Two swinging towers, one on each side of a harvester's head, are moved by a ram each. They must act as one frame. Design the bar that joins them.

- **Towers:** their inner plates are 5 mm stainless, flat and parallel, with facing sides 1,580 mm apart.
- **Pipes:** two 10 mm oil pipes run across on the bar's top face. They are held by two clamps, 497 to each side of the middle, each 30 long, 44 across the bar and with one M6 screw from above.
- **Load:** if one ram gets no oil, 130 N m passes through the bar as torsion. The towers may then be a few degrees out of step until both rams fill.

Plant juice and wash water get everywhere; the bar is above food. 25 a year.

Torsion asks for a closed section, and the clamps want a flat top to sit on. A 30 x 30 x 3 square tube gives both; the clamps overhang it by 7 mm on each side.

With 130 N m it sees 130,000/(2 x 27² x 3) = 30 MPa in shear and twists about 2.6° over its length. It steadies the towers rather than locking them together, which the brief allows.

The tube is stainless 304, like the tower plates it is welded between, and needs no paint over the food. It is sawn square to 1,580 mm. The only other work is two 9 mm holes in the top wall, 497 from the middle, for M6 rivet nuts: the wall alone is too thin for a thread that holds a shaking pipe.

The model, in build123d:

```python
"""Tower bar."""

import math
from build123d import *

SIDES = (1, -1)  # left, right
RIVET_NUT = {6: (9, 5, 13), 8: (11, 8, 18), 10: (13, 8, 20)}  # as set: hole, where the thread starts, length
TOWER_X = 816
TOWER_GAP = 42
TOWER_T = 5
TOWER_IN = TOWER_X - TOWER_GAP / 2 - TOWER_T
HOSE_CLAMP_X = 497


def bore(at, way, d, depth, mode=Mode.SUBTRACT):
    """A hole from a point along a direction, in the part that is being built."""
    with Locations(Plane(at, z_dir=way).location):
        Cylinder(d / 2, depth, align=(Align.CENTER, Align.CENTER, Align.MIN), mode=mode)


def riveted(places, d):
    """Holes for rivet nuts."""
    return [(x, RIVET_NUT[d][0]) for x in places]


w = 30
h = 30
wall = 3
length = 2 * TOWER_IN
across = ()
upright = ()
top = riveted([s * HOSE_CLAMP_X for s in SIDES], 6)
bottom = ()
mitres = (0, 0)

with BuildPart() as tube:
    with BuildSketch(Plane.YZ):
        RectangleRounded(w, h, 2 * wall)
        RectangleRounded(w - 2 * wall, h - 2 * wall, wall, mode=Mode.SUBTRACT)
    extrude(amount=length / 2 + w, both=True)
    for end, mitre in zip((-1, 1), mitres):
        split(bisect_by=Plane((end * length / 2, 0, 0), z_dir=(-end, end * math.tan(math.radians(mitre)), 0)))
    for x, d in across:
        bore((x, -w / 2, 0), (0, 1, 0), d, w)
    for x, d in upright:
        bore((x, 0, h / 2), (0, 0, -1), d, h)
    for s, holes in zip(SIDES, (top, bottom)):
        for x, d in holes:
            bore((x, 0, s * h / 2), (0, 0, -s), d, wall + 1)

result = tube.part
```
